Background: a flush door in a rainproof cover needs something to shut against along its lower edge. 1,200 are needed a year.

Heights run from the opening's lower edge, depths from the cover's back.

- The opening is 360.5 wide. A gutter wall starts 1.2 beyond its left end.
- The shut door's lower edge is 1 above the datum, and its back is level with the cover's back.
- The door's stiffening rim begins 10 above the datum and reaches behind the door.
- The cover's back is flat for only 12.5 below the opening; then it bends outward.
- The part must stay put when the door is pushed shut by hand, outdoors, for the cabinet's life.

A flat strip behind the cover is enough, because the door's back and the cover's back lie in one plane. It is cut from the same 1.5 mm galvanised sheet as a cover would be, so it spot-welds easily, and it is coated afterwards.

The strip is 360.5 long and 18 high. Twelve millimetres lie below the opening's edge, which uses nearly all the flat ground for the welds and stops short of the bend. Six stand above it. The door therefore rests on a band 5 mm high, and its rim still passes 4 mm over the strip. The corners have a 2 mm radius. There is nothing to bend and no hole to pierce.

The model, in FreeCAD:

```python
"""Sill."""

import FreeCAD as App
import Part
from FreeCAD import Vector

COVER_T = 1.5
OPENING_X = (-286, 74.5)


def make_sill():
    """Strip behind the opening's lower edge, on which the door shuts"""
    length = OPENING_X[1] - OPENING_X[0]
    sill = Part.makeBox(length, 18, COVER_T, Vector(-length / 2, -12, -COVER_T))
    corners = [e for e in sill.Edges if e.BoundBox.ZLength > COVER_T / 2]
    return sill.makeFillet(2, corners)


result = make_sill()
Part.show(result)
```
